This cap keeps water out of a pool robot's charging socket at 3 m depth and is turned by wet fingers before and after each charge. From the socket's stop face, a collar with an M22 x 1.5 thread stands 7.4 mm high, and round its foot an O-ring of 22 x 2 mm stands 0.4 mm proud; the stop face is 31 mm across and lies in a 34 mm hole in the robot's top, about 3 mm below the surface. A soft strap 1.6 mm thick with a slit 3.8 mm eye must keep the cap from getting lost, yet let it turn; it lives in sun and chlorine, and 30,000 are made a year.

Sealing comes first: the cap's flat flange, 33 mm wide and 3 mm thick, presses the O-ring down by 0.4 mm, a fifth of its cord, and then stops hard on the socket. Nobody can overtighten the ring. At 3 m, water loads the cap with only some 15 N, so the 2.5 mm top wall is ample.

Above the flange stands a hexagon, 31 mm over its corners and 16 mm high, for wet fingers. Round the thread it leaves about 2.4 mm of wall at the flats.

The thread is 8 mm long and covers the whole collar. I mould the cap in ASA with a plain bore and tap it afterwards in a jig, which saves an unscrewing core.

On top is a stud with a 3.6 mm neck, 1.8 mm long, under a 5.2 mm head. The strap's slit eye is buttoned over the head, and the cap turns freely in it. Two slides form the neck.

The model, in build123d:

```python
"""Charging cap."""

import math
from build123d import *

DRAFT, FINE_DRAFT = 1.0, 0.6
Z = Vector(0, 0, 1)
UPRIGHT = (Align.CENTER, Align.CENTER, Align.MIN)
CAP_D, CAP_TURN, CAP_FLANGE_D, CAP_Z = 31, 20, 33, (204.6, 207.6, 223.5)
CAP_THREAD = (22, 1.5, 8)  # M22 x 1.5, and its length
TETHER_T = 1.6
STUD_D = 3.6


def lean(height, draft=DRAFT):
    return abs(height) * math.tan(math.radians(draft))


def polar(radius, angle):
    return radius * math.cos(math.radians(angle)), radius * math.sin(math.radians(angle))


def posts(places, way, d, height, draft=DRAFT, mode=Mode.ADD):
    """Round posts that are d across at their places and narrow along way."""
    with Locations(*[Plane(place, z_dir=way) for place in places]):
        if draft:
            Cone(d / 2, d / 2 - lean(height, draft), height, align=UPRIGHT, mode=mode)
        else:
            Cylinder(d / 2, height, align=UPRIGHT, mode=mode)


def post(d, start, end, draft=FINE_DRAFT, mode=Mode.ADD):
    """A post on the piece's own axis."""
    posts([(0, 0, start)], Z if end > start else -Z, d, abs(end - start), draft, mode)


def hole(d, start, end, draft=0):
    post(d, start, end, draft, Mode.SUBTRACT)


def drafted(outline, start, end, draft=DRAFT, plane=Plane.XY, inset=0, mode=Mode.ADD):
    """A prism of the outline from one height to another; it narrows toward its end."""
    if draft:
        loft([plane.offset(start) * outline(inset), plane.offset(end) * outline(inset + lean(end - start, draft))], ruled=True, mode=mode)
    else:
        extrude(plane.offset(start) * outline(inset), end - start, dir=plane.z_dir, mode=mode)


def polygon(points):
    corners = [Vector(p) for p in points]
    if sum(a.cross(b).Z for a, b in zip(corners, corners[1:] + corners[:1])) < 0:
        corners.reverse()
    inward = [Z.cross(b - a).normalized() for a, b in zip(corners, corners[1:] + corners[:1])]

    def outline(inset):
        with BuildSketch() as sketch:
            Polygon(*[c + (inward[k - 1] + inward[k]) * inset / (1 + inward[k - 1].dot(inward[k])) for k, c in enumerate(corners)], align=None)
        return sketch.sketch

    return outline


def cap_plan(inset):
    return polygon([polar(CAP_D / 2, CAP_TURN + 60 * k) for k in range(6)])(inset)


tapped = True

flange, height = CAP_Z[1] - CAP_Z[0], CAP_Z[2] - CAP_Z[0]
d, pitch, length = CAP_THREAD
with BuildPart() as cap:
    drafted(cap_plan, flange, height, FINE_DRAFT)
    chamfer(cap.edges().group_by(Axis.Z)[-1], 0.3)
    post(CAP_FLANGE_D, 0, flange, DRAFT)
    hole(d - pitch, 0, height - 2.5, FINE_DRAFT)
    if tapped:
        hole(d, 0, length)
    post(STUD_D, height, height + TETHER_T + 0.2, 0)
    post(STUD_D + 1.6, height + TETHER_T + 0.2, height + TETHER_T + 2.2, 35)

result = cap.part
```
